A sealed aluminium lidar box on a drone gets rid of most of its heat through its own walls, but needs help from outside on its rear wall: about 10 W, with the metal no more than 25 K above the air. A 40 x 40 x 10 mm fan is available, held by four M3 x 30 screws on a 32 mm square that end in threads in the 3.2 mm wall. Other fittings leave 36 mm free to either side of the fan's centre and 26 mm above and below. Design the part between wall and fan, for 60 boxes a year that work in showers and dust.

The heat sets the height. Of an M3 x 30 screw the fan takes 10 mm, and the wall needs about 4, which leaves 16 mm: a 3 mm base and 13 mm fins, too short for the 25 K. So I ask the box's designer for M3 x 40 screws in their place, which put the fan 10 mm further out. They leave me 26 mm: a 3 mm base and 23 mm fins.

The block is 58 x 50 mm, inside the free space. Eight fins, 2 mm thick, stand 8 mm apart. The 6 mm gaps don't clog quickly with dust, and they let the fan's screws pass down between the fins, so no fin is cut. The fins run vertically, and air blown in by the fan leaves at the open ends above and below, where they reach 5 mm past it and water can drain.

Fins and base offer about 0.0205 m², but the fan is 40 mm wide and blows into the five middle gaps only. With 13 mm fins these would have 0.008 m². With an assumed 40 W/m²K there, 10 W would raise them 31 K; still air in the two outer gaps takes off perhaps 2 K, so such fins would miss the 25 K by 4 to 6 K. With 23 mm fins the five gaps have 0.013 m², and 10 W raises them 19 K. That estimate wants a test with the real fan.

At 60 a year I mill it from 6061 and anodise it; an extrusion die would not pay. Thermal paste fills the joint to the wall.

The model, in build123d:

```python
"""Heat sink."""

from build123d import *

CLEAR = {2: 2.4, 2.5: 2.9, 3: 3.4, 4: 4.5}  # ISO 273, medium


def both(x, y):
    """A point and its three mirror images."""
    return [(x, y), (-x, y), (-x, -y), (x, -y)]


SINK = (58, 50, 26)  # with the 10 mm fan on it, it takes M3 x 40 screws
SINK_BASE = 3
SINK_FINS = 8
SINK_GAP = 6
SINK_BOLTS = both(16, 16)


def holes(points, d, z0, z1):
    with Locations(*[(x, y, (z0 + z1) / 2) for x, y in points]):
        Cylinder(d / 2, abs(z1 - z0), mode=Mode.SUBTRACT)


def block(size, z0, z1, r=0, at=(0, 0), mode=Mode.ADD):
    """A rectangle with corners of radius r, from one height to another."""
    with BuildSketch(Plane((*at, min(z0, z1)))) as plan:
        RectangleRounded(*size[:2], r) if r else Rectangle(*size[:2])
    extrude(plan.sketch, amount=abs(z1 - z0), mode=mode)


SINK_SLOTS = [(k - (SINK_FINS - 1) / 2) * (SINK_BOLTS[0][0] * 2 / 4) + 4 for k in range(SINK_FINS - 1)]

with BuildPart() as sink:
    block(SINK, 0, SINK[2])
    for x in SINK_SLOTS:
        block((SINK_GAP, SINK[1]), SINK_BASE, SINK[2], at=(x, 0), mode=Mode.SUBTRACT)
    holes(SINK_BOLTS, CLEAR[3], 0, SINK_BASE)

result = sink.part
```
